Each of a drone's four arms carries two motors, and at its tip a guard post with a landing foot. Distances are in mm from the craft's centre, along the arm.

- Hub clamps: 16 bore, 6 wide, centred at 48 and 84. A 2 mm dowel rises into the arm from below at 48 and fixes its reach and roll.
- Motor mount: 16 bore clamps at 259 and 307, joined by plates above and below.
- Two motor leads, 3 mm thick, enter at 267.3, one from above and one from below, through bushes for an 8 mm hole. They run hidden to the hub.
- An end plug fills the last 3 mm before the guard post at 467.8. One M3 screw from above holds it at 455.8.
- Loads: 22 N of thrust at 283; 150 N upward at 462 in a heavy landing, without yielding.
- Dry indoor use; 160 a year.

The landing load decides the material. From the outer clamp's face at 87 to the foot is 375 mm, so the root carries 150 × 375 = 56 N m. A 16 × 14 mm tube has a section modulus of 166 mm³, which gives 338 MPa. 6061-T6 would yield; 7075-T6 holds.

The 14 mm bore takes both leads, one above the other. The tube is sawn to 433 mm, from 31.8 to 464.8, where the plug's head begins. All holes are made in one jig, because they set the motors' and guard's places relative to the dowel.

The 8 mm lead port passes through top and bottom, where it weakens the tube most in bending. It lies between the motor mount's clamps, so the mount's plates share the load there. Even without them, 150 × 195 over about 68 mm³ gives 430 MPa, still below yield. The dowel hole is 2.02 mm, in the lower wall only, and the plug's screw hole is 3.2 mm, in the upper wall only. The tube is anodised black.

The part in FreeCAD (millimetres):

```python
"""Arm. x runs outward from the tube's inner end, which lies 31.8 mm from the craft's centre; z points up."""

import math
import FreeCAD as App
import Part
from FreeCAD import Vector

MOTOR_XY = 200  # the four rotor axes stand on a square
MOTOR_R = MOTOR_XY * math.sqrt(2)
CLAMP_HOLE = 3.2
PIN_SNUG = 2.02
HUB_CLAMPS = (48, 84)  # from the centre
ARM_D = 16
ARM_WALL = 1
ARM_L = 433
ARM_PORT = 15.5
ARM_PORT_D = 8
PLUG_HEAD = 3
PLUG_NOSE = 10
PLUG_SCREW = 12
GUARD_R = 185
POST_R = MOTOR_R + math.sqrt(GUARD_R**2 - (PLUG_NOSE / 2) ** 2)  # where a plug's nose seats on its post
ARM_START = POST_R - PLUG_HEAD - ARM_L
ARM_HOLES = ((MOTOR_R - ARM_PORT - ARM_START, ARM_PORT_D), (ARM_L + PLUG_HEAD - PLUG_SCREW, CLAMP_HOLE))

(port, port_d), (screw, screw_d) = ARM_HOLES
arm = Part.makeCylinder(ARM_D / 2, ARM_L).cut(Part.makeCylinder(ARM_D / 2 - ARM_WALL, ARM_L))
arm.Placement = App.Placement(Vector(0, 0, 0), App.Rotation(Vector(1, 1, 1), 120))  # z to x, x to y
# the motors' leads go in here
arm = arm.cut(Part.makeCylinder(port_d / 2, 2 * ARM_D, Vector(port, 0, -ARM_D)))
arm = arm.cut(Part.makeCylinder(screw_d / 2, ARM_D, Vector(screw, 0, 0)))
# the dowel's hole
arm = arm.cut(Part.makeCylinder(PIN_SNUG / 2, ARM_D, Vector(HUB_CLAMPS[0] - ARM_START, 0, -ARM_D)))

result = arm
Part.show(result)
```
